Two drag chains on a carving head end some way off the plate that should hold them. One spacer is to serve both places: on the front of an upright plate, and under a level shelf.

- Datum: the mounting face, in the middle of the chain's width.
- Both plates have two M6 threads, 88 mm apart across the chain. They are at least 18 mm thick.
- On the upright plate, the chain's end link must rest 30.3 mm off the face. Under the shelf the height is free.
- The end link is 73 mm wide. Its flat bar is 5 mm thick and 28 mm long in the chain's direction, with two 5.5 mm holes 30 mm apart across it.
- The link is screwed on after the spacer is in place, from the chain's side.
- The loaded chain pulls with up to 50 N.
- 200 a year.

The upright plate sets the height at 30.3 mm. The shelf accepts the same, so both places share one piece.

It is a block of aluminium 6061 flat bar, 25.4 mm along the chain and 106 mm across. The 25.4 mm stock width fits under the link's 28 mm bar without touching its joints. Only the height has to be faced.

The M6 holes lie at ±44 mm, outside the link. Their 11 mm counterbores start 2 mm beyond its edge, so the spacer can be tightened or taken off with the chain in place. They are sunk 12 mm, which lets an M6 x 30 screw reach nearly 12 mm into the plate.

The link gets two M5 threads, 13 mm deep, at ±15 mm. They are blind, because there is no room for nuts behind the block. At 50 N the screws and the block are hardly loaded.

CAD program (FreeCAD, mm):

```python
"""Chain block."""

import math

import FreeCAD as App
import Part
from FreeCAD import Vector

UP = Vector(0, 0, 1)
PITCH = {3: 0.5, 4: 0.7, 5: 0.8, 6: 1, 8: 1.25, 10: 1.5, 12: 1.75, 20: 2.5}
TAP_DRILL = {3: 2.5, 4: 3.3, 5: 4.2, 6: 5, 8: 6.8, 10: 8.5, 12: 10.2, 20: 17.5}
CLEARANCE = {3: 3.4, 4: 4.5, 5: 5.5, 6: 6.6, 8: 9, 10: 11}
COUNTERBORE = {5: 10, 6: 11, 8: 15, 10: 18}
DRILL_POINT = 0.3  # height of a 118 degree point, in diameters


def row(count, pitch):
    return [(k - (count - 1) / 2) * pitch for k in range(count)]


G20_HEIGHT = 30
LINK_PITCH = 46
LINK_H = 35
LINK_TURN = 30
LINK_FIX = 22
LINK_SPOTS = row(2, 30)
CHAIN_SPAN = LINK_PITCH / math.tan(math.radians(LINK_TURN / 2))
MODULE = 1.5
TOOTH_PITCH = MODULE * math.pi
BED_L = 2000
GANTRY_Y = BED_L / 2 - 15 * TOOTH_PITCH
BEAM_D = 152.4
BEAM_FRONT = GANTRY_Y - BEAM_D / 2
X_RAIL_L = 1570
X_PAD = (25.4, X_RAIL_L, 9)
HEAD_W = 490
SADDLE_Y = BEAM_FRONT - X_PAD[2] - G20_HEIGHT
SADDLE_SEAT = 52
Z_RAIL_Y = SADDLE_Y - SADDLE_SEAT
Z_CHAIN_Z, POST_Z = 1570, 1310
POST = (60, Z_CHAIN_Z + LINK_FIX + 12 - POST_Z, 6.35)
SLIDE_PLAY = 5  # the upright plate is this much narrower than the head on each side
SLIDE = (HEAD_W - 2 * SLIDE_PLAY, 18, 358)
SLIDE_Y = Z_RAIL_Y - G20_HEIGHT
SLIDE_FRONT = SLIDE_Y - SLIDE[1]
Z_CHAIN_Y = SADDLE_Y + POST[2] + LINK_H / 2
CHAIN_BLOCK = (25.4, 106, SLIDE_FRONT - (Z_CHAIN_Y - CHAIN_SPAN + LINK_H / 2))
CHAIN_BLOCK_SPOTS = row(2, 88)


def tapped(body, size, spot, depth):
    """Cut a blind tapped hole down from spot."""
    d = TAP_DRILL[size]
    drill_depth = depth + 2.5 * PITCH[size]
    body = body.cut(Part.makeCylinder(size / 2, depth, spot, -UP))
    body = body.cut(Part.makeCylinder(d / 2, drill_depth, spot, -UP))
    return body.cut(Part.makeCone(d / 2, 0, DRILL_POINT * d, spot - UP * drill_depth, -UP))


def passing(body, size, spot, depth, sink):
    """Cut a counterbored clearance hole down from spot."""
    body = body.cut(Part.makeCylinder(COUNTERBORE[size] / 2, sink, spot, -UP))
    return body.cut(Part.makeCylinder(CLEARANCE[size] / 2, depth, spot, -UP))


width, length, height = CHAIN_BLOCK
block = Part.makeBox(width, length, height, Vector(-width / 2, -length / 2, 0))
for y in CHAIN_BLOCK_SPOTS:
    block = passing(block, 6, Vector(0, y, height), height, 12)
for y in LINK_SPOTS:
    block = tapped(block, 5, Vector(0, y, height), 13)

result = block
Part.show(result)
```
